A laser scanner looks out through a slit round a robot's body. One part must form the slit's floor and hide the wiring behind the scanner.

Datum: robot axis at the floor, y forward.
- The scanner's case is 60 mm square, centred at y = 172, its top at z = 303. Its head above needs at least 240° of free view up to z = 330.
- Below is a ring, 226 mm in radius, at z = 283. Above is a steel plate with its underside at z = 333, and with screw holes at (±125, −15) and (0, 112).
- The rear body shell takes over behind y = −35. It is 3 mm thick. Its outside is 225.7 mm in radius at z = 283 and curves in, on a hollow arc of 2220 mm radius, to a waist of 206 mm at z = 578.
- Through the space pass 16 mm pillars at (±90, 55), looms in 40 mm holes at (±108, 22), and screw tips under the plate at (±71, 15) and (±71, 85).
- It is seen from outside and gets wiped clean. 2,000 a year.

The scanner needs a low floor in front and to its sides, while the looms need a closed space behind it. One ABS moulding gives both: a floor at z = 301, and a wedge rising from it to the plate.

The wedge's blunt nose is 90 mm wide and stands just behind the scanner. Its sides run back at about 45°, close to the edges of the view, so some 265° stay open. They lean 3° for the mould.

Walls are 3 mm. The back is left open, because the rear shell hides it, and the core leaves downward. The outer edge is rounded by 5 mm.

Three bosses hang under the wedge's roof and take thread-forming screws from above the plate, so no screw shows in the slit. The roof has clearance holes for pillars, looms and screw tips, and the floor a 62 mm square hole for the scanner. It is painted white.

The part in FreeCAD (millimetres):

```python
"""Deck cover."""

import math
import FreeCAD as App
import Part
from FreeCAD import Vector

WALL = 3
RING_TOP = 283
SLIT_Z = 301
SLIT_END_Y = -35
SLIT_NOSE = (45, 125)
WAIST_R, WAIST_Z, FLANK_R = 206, 578, 2220
SCANNER_Y, SCANNER_SIDE = 172, 60


def pair(x, *rest):
    return [(x, *rest), (-x, *rest)]


def four(x, y, centre=(0, 0)):
    return [(centre[0] + i * x, centre[1] + j * y) for j in (1, -1) for i in (1, -1)]


def tan(degrees):
    return math.tan(math.radians(degrees))


def body_radius(z):
    return WAIST_R + FLANK_R - math.sqrt(FLANK_R**2 - (z - WAIST_Z) ** 2)


CLEAR = {3: 3.4, 4: 4.5, 5: 5.5, 6: 6.6}  # ISO 273 medium
BOSS_D = 7
PILOT_D = 2.8
PILLAR_D = 16
SPACERS = pair(90, 55) + pair(186, -52)
CABLE_HOLE = 40
BRIDGE_Z = 333
BRIDGE_HOLES = pair(108, 22)
COVER_SCREWS = pair(125, -15) + [(0, 112)]
COMPUTER_Y = 50
COMPUTER_SCREWS = four(71, 35)


def outline(points, z, radius, grow=0):
    """A polygon, grown all round, with rounded corners."""
    points = [Vector(x, y, z) for x, y in points]  # counterclockwise
    normals = [(b - a).cross(Vector(0, 0, 1)).normalize() for a, b in zip(points, points[1:] + points[:1])]
    corners = []
    for point, before, after in zip(points, normals[-1:] + normals[:-1], normals):
        centre = point - (before + after) * (radius / (1 + before.dot(after)))
        middle = (before + after).normalize()
        corners.append([centre + n * (radius + grow) for n in (before, middle, after)])
    edges = []
    for corner, following in zip(corners, corners[1:] + corners[:1]):
        edges.append(Part.Arc(*corner).toShape())
        edges.append(Part.LineSegment(corner[2], following[0]).toShape())
    return Part.Wire(edges)


def both_sides(half):
    return [*half, *[(-x, y) for x, y in reversed(half)]]


def turned(points):
    """A profile of (radius, height) points, revolved about Z."""
    profile = Part.makePolygon([Vector(0, -r, z) for r, z in [*points, points[0]]])
    return Part.Face(profile).revolve(Vector(0, 0, 0), Vector(0, 0, 1), 360)


def drafted(shape, z, depth, grow, angle):
    """A prism of the outline shape(z, grow) that narrows by its draft on the way up from z."""
    return Part.makeLoft([shape(z, grow), shape(z + depth, grow - depth * tan(angle))], True, True)


def slit_core(z, grow):
    return outline(both_sides([(250, SLIT_END_Y - 30), SLIT_NOSE]), z, 6, grow)


def deck_cover_form(inset):
    """The slit's floor with its rounded edge, and the wedge behind the scanner that closes the slit."""
    wedge = drafted(slit_core, SLIT_Z - 5, BRIDGE_Z - SLIT_Z + 5 - inset, -inset, 3)
    wedge = wedge.common(turned([(0, SLIT_Z - 6), (217 - inset, SLIT_Z - 6), (215 - inset, BRIDGE_Z + 1), (0, BRIDGE_Z + 1)]))
    top = SLIT_Z - inset
    floor = turned([(0, RING_TOP), (body_radius(RING_TOP) - inset, RING_TOP), (body_radius(SLIT_Z) - inset, top), (0, top)])
    rim = [e for e in floor.Edges if abs(e.CenterOfMass.z - top) < 1e-3 and isinstance(e.Curve, Part.Circle)]
    floor = floor.makeFillet(5 - inset, rim)
    return floor.fuse(wedge).removeSplitter()


def hole(x, y, radius, depth):
    """A hole's cylinder, down from the top of the bridge."""
    return Part.makeCylinder(radius, depth, Vector(x, y, BRIDGE_Z - depth))


part = deck_cover_form(0).cut(deck_cover_form(WALL))

# The ends of the slit lean by 1 degree
keep = Part.makeBox(500, 300, 100, Vector(-250, SLIT_END_Y + 1, RING_TOP - 20))
keep.rotate(Vector(0, SLIT_END_Y + 1, RING_TOP), Vector(1, 0, 0), 1)
part = part.common(keep)

side = SCANNER_SIDE + 2
scanner = Part.makeBox(side, side, WALL, Vector(-side / 2, SCANNER_Y - side / 2, SLIT_Z - WALL))
scanner = scanner.makeFillet(5, [e for e in scanner.Edges if abs(e.Length - WALL) < 1e-3])
part = part.cut(scanner)

bosses = [Part.makeCone(BOSS_D / 2, BOSS_D / 2 + 0.2, 12, Vector(x, y, BRIDGE_Z - 12)) for x, y in COVER_SCREWS]
part = part.multiFuse(bosses).removeSplitter()

holes = [hole(x, y, PILOT_D / 2, 12) for x, y in COVER_SCREWS]
holes += [hole(x, y, PILLAR_D / 2 + 0.3, WALL) for x, y in SPACERS[:2]]
holes += [hole(x, y, CABLE_HOLE / 2 + 2, WALL) for x, y in BRIDGE_HOLES]
holes += [hole(x, y + COMPUTER_Y, CLEAR[5] / 2, WALL) for x, y in COMPUTER_SCREWS]
part = part.cut(holes)

result = part
Part.show(result)
```
